At the front of a robot's wrist, a gear unit's flange, 73 mm across and 12 mm thick, stands on the wrist's flat face and has to be clamped there and hidden, flush with the wrist's 78 mm outside. Eight M3 threads on a 65 mm circle lie in the wrist behind holes in that flange; inside, the gear's 54 mm output turns, and a turning tool flange starts 20 mm above the wrist's face. The clamp resists 23 N m of gear torque, gets wiped with cleaner, and must accept a 3 mm wide flat key from the side, which also enters a notch in the tool flange's rim, right above, and so locks the joint for zeroing; one per arm, 1,200 arms a year.

One ring does both jobs: it clamps the gear and forms the wrist's outside. It is turned from 6061 tube, drilled, and painted on the outside only. The inside, the screw seats and the key's slot are masked: the skirt has just 0.04 mm of play on the gear's flange, and paint in the clamped faces would creep and slacken the screws.

Its inner shoulder bears on the gear's flange at 12 mm. The skirt round the flange is 2.5 mm thick and stops 0.3 mm short of the wrist, so all the screws' force goes into the gear. If the skirt touched first, the gear could slip. The clamp holds 8 × 2.2 kN × 0.1 × 32.5 mm = 57 N m, against 23.

There are 4 mm of metal under the screw heads, whose seats lie 3 mm below the ring's end. That end is at 19 mm, 1 mm under the tool flange. The 56 mm bore leaves 1 mm round the turning output. A radial slot, 3 mm wide and 3 mm deep, takes the zeroing key, and the outer edge is bevelled.

The part in OpenSCAD (millimetres):

```openscad
// Wrist ring.

$fn = 192;

LEAD = 0.5;  // lead-in chamfers
CLEAR_M3 = 3.4;
J6_KEY = 3;
J6_KEY_R = 31;
WRIST_NOSE = 41;
NOSE_D = 78;
NOSE_END = 60;
RING_GAP = 0.3;  // under the wrist ring's skirt, so that its screws clamp the reducer alone

// size 14 reducer
SIZE14_OD = 73;
SIZE14_FLANGE = 12;
SIZE14_PCD = 65;
SIZE14_N = 8;
SIZE14_OUT_D = 54;

NOSE_L = NOSE_END - WRIST_NOSE;
NOSE_SEAT = 16;
HEAD_D = 6;
SLOT_DEPTH = 3;
eps = 0.01;

module ring(pcd, n, start = 0) {
    for (k = [0 : n - 1])
        rotate([0, 0, start + 360 * k / n])
            translate([pcd / 2, 0, 0])
                children();
}

module body() {
    outer = NOSE_D / 2;
    skirt = SIZE14_OD / 2;
    bore = SIZE14_OUT_D / 2 + 1;

    rotate_extrude()
        polygon([
            [outer - LEAD, RING_GAP],
            [outer, RING_GAP + LEAD],
            [outer, NOSE_L - 2],
            [outer - 1.5, NOSE_L],
            [bore + LEAD, NOSE_L],
            [bore, NOSE_L - LEAD],
            [bore, SIZE14_FLANGE + LEAD],
            [bore + LEAD, SIZE14_FLANGE],
            [skirt, SIZE14_FLANGE],
            [skirt, RING_GAP + LEAD],
            [skirt + LEAD, RING_GAP]
        ]);
}

difference() {
    body();

    ring(SIZE14_PCD, SIZE14_N, 180 / SIZE14_N) {
        // screw heads
        translate([0, 0, NOSE_SEAT])
            cylinder(d = HEAD_D, h = NOSE_L - NOSE_SEAT + eps);

        // screws
        translate([0, 0, SIZE14_FLANGE - eps])
            cylinder(d = CLEAR_M3, h = NOSE_SEAT - SIZE14_FLANGE + 2 * eps);
    }

    // J6 zeroing slot
    hull()
        for (x = [-NOSE_D / 2 - J6_KEY, -J6_KEY_R])
            translate([x, 0, NOSE_L - SLOT_DEPTH])
                cylinder(d = J6_KEY, h = SLOT_DEPTH + eps);
}
```
